- Holds the outer ring of a motor's front bearing against its shoulder, so that the ring neither shifts nor creeps round.
- Datum: the bearing's open face.
- The bearing is 72 mm outside. Its outer ring can be pressed between 63 and 70 mm diameter; the shield inside that is set back 0.5 mm.
- The bearing's seat is a 72 mm bore in an aluminium hub, whose face stands 1.5 mm beyond the datum.
- The hub has four M4 threads, 12 mm deep, on an 86 mm circle, 90° apart.
- A 46 mm shaft collar turns through the middle.
- Winding insulation begins 10 mm beyond the datum.
- No steady thrust: a spring presses the bearing the other way with 120 N.
- 400 a year.

The retainer must press on the bearing before it meets the hub. A lip 1.8 mm long reaches down the 1.5 mm to the ring and leaves 0.3 mm open under the flange, so the screws' force goes into the ring.

The lip is 71.92 mm outside, a close fit that centres the part in the bearing's seat. The 60 mm bore covers the ring's whole face and stays 7 mm clear of the collar all round.

The flange is 98 mm across, enough to surround the countersinks on the 86 mm circle. It is 6 mm thick, because it bridges from the screws to the ring. With flush screws the part ends 7.8 mm beyond the datum, 2.2 mm short of the winding's insulation.

C45 is turned from hollow bar, which wastes little on the large bore. The four holes are milled, and the part is blackened.

The model, in CadQuery:

```python
"""Bearing retainer.

z = 0 is the flange's underside, 1.8 mm beyond the bearing's open face, and z points away from the bearing.
"""

import math
import cadquery as cq

FIT = 0.04  # play of a small pilot
LEAD = 0.5  # lead-in chamfer
NOSE_R = 0.4  # root of a turned shoulder
FRONT_BEARING = dict(d=35, D=72, B=17, x=14)  # 6207
RETAINER_D, RETAINER_BORE, RETAINER_T, RETAINER_LIP, RETAINER_PCD = 98, 60, 6, 1.8, 86
RETAINER_ANGLES = (0, 90, 180, 270)
CLEARANCE = {3: 3.4, 4: 4.5, 5: 5.5, 6: 6.6}
SINK_D = 9.2


def polar(r, degrees):
    return r * math.cos(math.radians(degrees)), r * math.sin(math.radians(degrees))


def bolt_circle(d, angles):
    return [polar(d / 2, a) for a in angles]


PILOT_R = (FRONT_BEARING["D"] - 2 * FIT) / 2

retainer = (
    cq.Workplane("XZ")
    .moveTo(RETAINER_BORE / 2, -RETAINER_LIP)
    .lineTo(PILOT_R - LEAD, -RETAINER_LIP)
    .lineTo(PILOT_R, -RETAINER_LIP + LEAD)
    .lineTo(PILOT_R, -NOSE_R)
    .tangentArcPoint((NOSE_R, NOSE_R))
    .lineTo(RETAINER_D / 2 - LEAD, 0)
    .lineTo(RETAINER_D / 2, LEAD)
    .lineTo(RETAINER_D / 2, RETAINER_T)
    .lineTo(RETAINER_BORE / 2, RETAINER_T)
    .close()
    .revolve(360, (0, 0), (0, 1))
    .faces(">Z")
    .workplane(origin=(0, 0, RETAINER_T))
    .pushPoints(bolt_circle(RETAINER_PCD, RETAINER_ANGLES))
    .cskHole(CLEARANCE[4], SINK_D, 90)
)

result = retainer
```
